This is the body of a robot arm's base and shoulder joints. z is the joint's axis, towards the cap; x points out of the side port; the origin is where they cross.

- Drive: Ø142, enters from z = -86.5 and seats at z = -32. Twelve M5 screws on Ø132 reach z = -24; a Ø3 dowel is at 15°. Behind the seat, the motor is Ø112.
- Next module: a Ø132 spigot enters the port 14 mm deep, from a Ø150 face at x = 108. Twenty radial M5 screws, heads Ø8.5 × 3.5, stand 5.55 mm behind the face, the first at 9°, with a Ø4 dowel at 0°, which is towards the cap. A band 9.5 wide and 1.7 thick covers them.
- Cap: closes on a plane through z = 61, rising 22° towards the port.
- Wires pass from port to cap.

Torque and bending reach 430 Nm. It works beside people, in splashed coolant. 2,000 a year.

Two hollow cylinders have to meet in a T, with room for wires at the crossing. Milled from solid, that starts as nearly 14 kg of metal. I cast it in A356, in a gravity die. The neck is Ø136 inside but its way out is only Ø123, so the inside needs a sand core. The seats are machined and the outside is powder coated.

The barrel's wall is 6 mm on the cap's side and 4 mm at the end where the drive enters; the neck's is 7 mm. The Ø150 neck has 107,000 mm³ of section modulus, so 430 Nm gives 4 MPa. A wide blend joins neck and barrel, with no edge towards people. On the cap's side the core follows that blend, which avoids a thick lump that would freeze last.

The drive bears on a 10 mm ledge with a Ø120 opening, which clears the motor by 4 mm all round and gives the screws 8 mm of thread. At the port, the heads sit on flat seats under a 1.7 mm groove, and 3.6 mm of wall is clamped beneath them.

The part in CadQuery (millimetres):

```python
"""Large housing."""

import math
import cadquery as cq

SEAM_GAP = 0.5  # between a housing's end and the port that its output turns
BELLY_AT = -10  # the barrel is widest here
BLEND_WRAP = 82  # degrees round the barrel that the port's blend reaches
BLEND_SINK = 0.1
LEAD = 0.5
PRESS = 0.02
CIRCLE = 12  # screws in each circle of a gear
HEAD_PLAY = 0.4
SLOT_PLAY = 0.04
PORT_FLOOR, RIM_LIP, LIP_SUNK = 4.5, 0.8, 0.4  # the lip keeps the band in its groove
DOWEL_D = 3
DOWEL_ANGLE = 15
METRIC = {5: dict(head=8.5, clear=5.5)}
LOW_HEAD = {5: dict(high=3.5)}  # DIN 7984


class Large:
    """A joint size. Its frame: z along the axis from output to cap, x out of the side port, the origin where they cross."""

    r, belly, taper, out, port, seam, slant = 75, 78, 8, 87, 108, 61, 22
    band_width, band = 9.5, 1.7  # the band covers the heads of the rim screws
    wall, blend_wall, spigot, depth = 6, 9, 132, 14
    rim_screw, rim_screws, head_sunk = (5, 12), 20, 0.2
    seam_dowel, ledge, opening = (4, 10), 10, 120
    gear_d, spline_width, ring_width, hat_thick = 142, 20, 21, 3
    outer_circle, gear_screw, plate = 132, (5, 40), 4

    end = SEAM_GAP - out
    slope = math.tan(math.radians(slant))
    seam_top = seam + slope * r
    rim_r = r - band
    lip_r = r - LIP_SUNK
    rim = RIM_LIP + band_width
    rim_screw_at = RIM_LIP + band_width / 2
    rim_bore = METRIC[rim_screw[0]]["head"] + HEAD_PLAY
    rim_seat = LOW_HEAD[rim_screw[0]]["high"] + head_sunk
    gear_face = 3 - out
    ring_face = gear_face + spline_width
    hat_face = ring_face + ring_width
    shield_face = hat_face + hat_thick
    can_face = shield_face + plate
    shoulder = can_face + plate


def polar(r, angle, z=0):
    return cq.Vector(r * math.cos(math.radians(angle)), r * math.sin(math.radians(angle)), z)


def circle_angles(count=CIRCLE, start=0):
    return [start + k * 360 / count for k in range(count)]


def turned(corners):
    """The solid of revolution about Z of an outline of (radius, height) corners."""
    return cq.Workplane("XZ").polyline(corners).close().revolve(360, (0, 0, 0), (0, 1, 0))


def loop(points):
    edge = cq.Edge.makeSpline(points, periodic=True, parameters=list(range(len(points) + 1)))
    return cq.Wire.assembleEdges([edge])


def loft_sides(rows, flat_end, ruled=False):
    """The faces of a loft between its ends, one of which is flat and lies at that x."""
    return [
        face
        for face in cq.Solid.makeLoft(rows, ruled).Faces()
        if face.geomType() != "PLANE" and any(abs(v.X - flat_end) < 0.01 for v in face.Vertices())
    ]


def barrel_r(j, z):
    if z < BELLY_AT:
        return j.belly - (j.belly - j.r) * ((BELLY_AT - z) / (BELLY_AT - j.end)) ** 3
    return j.belly - j.taper * ((z - BELLY_AT) / (j.seam_top - BELLY_AT)) ** 2


def barrel(j, z0, z1, wall=0):
    side = [(barrel_r(j, z) - wall, z) for z in (z0 + (z1 - z0) * k / 12 for k in range(13))]
    return (
        cq.Workplane("XZ")
        .spline(side)
        .lineTo(0, z1)
        .lineTo(0, z0)
        .close()
        .revolve(360, (0, 0, 0), (0, 1, 0))
        .rotate((0, 0, 0), (0, 0, 1), 180)
    )


def neck(j, wall=0):
    """The port's neck, or what lies that far inside it: it leaves the rim as a cylinder and flares out until it lies on the barrel."""
    above, below, curves = j.seam_top - 4, -j.end - 2, []
    for a in circle_angles(40, 90):
        round_port = polar(1, a)
        z = round_port.y * (above + below + (above - below) * round_port.y) / 2
        lands = polar(barrel_r(j, z) - BLEND_SINK - wall, BLEND_WRAP * round_port.x, z)
        normal = polar(1, BLEND_WRAP * round_port.x, barrel_r(j, z - 0.5) - barrel_r(j, z + 0.5))
        leaves = cq.Vector(j.port - j.rim, (j.r - wall) * round_port.x, (j.r - wall) * round_port.y)
        corner = leaves - cq.Vector((leaves - lands).dot(normal) / normal.x, 0, 0)
        curves.append([leaves * (1 - t) ** 2 + corner * (2 * t * (1 - t)) + lands * t ** 2 for t in (k / 8 for k in range(9))])
    rows = [loop(list(row)) for row in zip(*curves)]
    root = loop([cq.Vector(0, c[-1].y / 2, c[-1].z) for c in curves])
    shell = cq.Shell.makeShell(
        [
            cq.Face.makeFromWires(rows[0]),
            *loft_sides(rows, j.port - j.rim),
            *loft_sides([rows[-1], root], 0, ruled=True),
            cq.Face.makeFromWires(root),
        ]
    )
    return cq.Workplane(obj=cq.Solid.makeSolid(shell).fix())


def port_face(j):
    """A housing's port: origin on its face, z outward."""
    return cq.Workplane("YZ", origin=(j.port, 0, 0))


def slot_end(j):
    """Centre of the round end of a port's slot, behind its face; the dowel stops short of it."""
    return j.rim_screw_at + 0.5


def port_rim(j):
    return port_face(j).circle(j.rim_r).extrude(-j.rim).union(port_face(j).circle(j.lip_r).extrude(-RIM_LIP))


def port_bore(j):
    r = j.spigot / 2
    bore = turned([(0, -j.depth), (r, -j.depth), (r, -LEAD), (r + LEAD, 0), (r + LEAD, 1), (0, 1)])
    return bore.rotate((0, 0, 0), (0, 1, 0), 90).translate((j.port, 0, 0))


def port_holes(j):
    """The counterbored holes, and the slot for the dowel."""
    bore, mouth, wall = METRIC[j.rim_screw[0]]["clear"] / 2, j.rim_bore / 2, j.rim_r - j.spigot / 2 + 0.5
    hole = turned([(0, -wall), (bore, -wall), (bore, -j.rim_seat), (mouth, -j.rim_seat), (mouth, j.band), (0, j.band)])
    hole = hole.translate((j.port - j.rim_screw_at, 0, j.rim_r))
    width = j.seam_dowel[0] + SLOT_PLAY
    slot = (
        cq.Workplane("XY", origin=(j.port, 0, j.r))
        .slot2D(2 * slot_end(j) + width, width)
        .extrude(-(j.band + wall))
    )
    angles = circle_angles(j.rim_screws, 180 / j.rim_screws)
    return [*(hole.rotate((0, 0, 0), (1, 0, 0), a) for a in angles), slot]


def housing_skin(j):
    """Barrel and neck, cut off on the slant."""
    seam_plane = cq.Plane(origin=(0, 0, j.seam), xDir=(1, 0, j.slope), normal=(-j.slope, 0, 1))
    beyond = cq.Workplane(seam_plane).rect(6 * j.r, 6 * j.r).extrude(3 * j.r)
    return barrel(j, j.end, j.seam_top + 8).union(neck(j)).cut(beyond)


def housing_room(j):
    """What the core leaves above the ledge and in the neck; the wall round the gear runs on across the port."""
    floor = j.shoulder + j.ledge
    reach = j.port - j.depth - j.wall
    gear_wall = cq.Workplane("XY", origin=(0, 0, floor)).circle(j.gear_d / 2 + j.wall).extrude(-j.out)
    # on the cap's side the core follows the port's blend
    cap_side = cq.Workplane("XY", origin=(-1, 0, 0)).box(reach + 1, 4 * j.r, 2 * j.r, centered=(False, True, False))
    return (
        cq.Workplane("YZ")
        .circle(j.r - j.wall - 1)
        .extrude(reach)
        .cut(gear_wall)
        .union(barrel(j, floor, j.seam_top + 12, j.wall))
        .union(neck(j, j.blend_wall).intersect(cap_side))
    )


def make_housing(j):
    part = housing_skin(j).union(port_rim(j)).cut(housing_room(j))
    # Seat of the gear, and the opening that the motor passes
    seat, opening = j.gear_d / 2, j.opening / 2
    part = part.cut(turned([(0, j.end), (seat + LEAD, j.end), (seat, j.end + LEAD), (seat, j.shoulder), (opening, j.shoulder), (opening, 0), (0, 0)]))
    ledge = cq.Workplane("XY", origin=(0, 0, j.shoulder))
    part = part.cut(ledge.polarArray(j.outer_circle / 2, 0, 360, CIRCLE).circle(j.gear_screw[0] / 2).extrude(j.ledge + 0.1))
    dowel = polar(j.outer_circle / 2, DOWEL_ANGLE, j.shoulder)
    part = part.cut(cq.Workplane("XY", origin=dowel.toTuple()).circle((DOWEL_D - PRESS) / 2).extrude(j.ledge + 0.1))
    # Port: the way through, the spigot's bore, the rim screws and the dowel's slot
    part = part.cut(port_face(j).circle(j.spigot / 2 - PORT_FLOOR).extrude(-(j.depth + j.wall + 1)))
    for cut in (port_bore(j), *port_holes(j)):
        part = part.cut(cut)
    return part


result = make_housing(Large)
```
